A mecanum wheel rolls on nine small rollers; this part is the gripping surface of one.

- Wheel: rolling radius 30 mm. The roller's axis passes 24.2 mm from the axle at 45° to it, and rollers follow every 40°.
- Core, measured from the roller's middle: PA6, 25 mm long, with a flange 8.6 mm across and 2 mm wide at the middle. Beside the flange it is 6.6 mm across, tapering to 5.3 mm at 12 mm out.
- Fixed plastic faces stand 12.8 mm either side of the middle; the tread must not drag on them.
- Load: 7.2 N on the floor, 3.7 N along the axis.
- It must grip smooth, dry indoor floors and stay on the core for good.
- 108,000 a year.

For the wheel to roll evenly, the roller's outline seen along the axle must follow the 30 mm circle. That makes a barrel: 30 - 24.2 = 5.8 mm radius in the middle and 4.5 mm at the ends, joined by one arc.

The length is 24 mm. It touches the floor over about 35 of the 40 degrees to the next roller, yet leaves 0.5 mm of core bare at each end, so the fixed faces meet PA6 and never the tread.

The material is a 60 Shore A TPE, of a grade that bonds to PA6, injected over the core. This saves pushing on and gluing 108,000 sleeves. The TPE also closes round the core's flange, which holds it against the 3.7 N of thrust even where the bond is poor. It is 1.5 mm thick over the flange and 2.5 mm beside it. The end edges are rounded 0.4 mm.

CAD program (CadQuery, mm):

```python
"""Roller tread. A barrel whose outline, seen along the axle, is the wheel's rolling circle: 60 Shore A, in a grade that bonds to the PA6 core."""

from math import radians, tan
import cadquery as cq

WHEEL_R = 30
ROLLER_AT = 24.2                            # from the axle to a roller's axis
TREAD_L, TREAD_END_R, TREAD_EDGE = 24, 4.5, 0.4
CORE_L, CORE_R, CORE_END_R = 25, 3.3, 2.6
FLANGE_R, FLANGE_W = 4.3, 2                 # round the core's middle
DRAFT = 1


def slope(height, angle=DRAFT):
    return height * tan(radians(angle))


def core_outline():
    half = (FLANGE_R, FLANGE_W / 2), (CORE_R, FLANGE_W / 2), (CORE_END_R + slope((CORE_L - TREAD_L) / 2, 5), TREAD_L / 2), (CORE_END_R, CORE_L / 2)
    return *[(r, -z) for r, z in reversed(half)], *half


ends = (TREAD_END_R, -TREAD_L / 2), (TREAD_END_R, TREAD_L / 2)
section = cq.Sketch().arc(ends[0], (WHEEL_R - ROLLER_AT, 0.0), ends[1])
for point in reversed(core_outline()[1:-1]):
    section = section.segment(point)
section = section.close().assemble().vertices(">X").fillet(TREAD_EDGE).reset()

tread = cq.Workplane("XZ").placeSketch(section).revolve(360, (0, 0, 0), (0, 1, 0))

result = tread
```
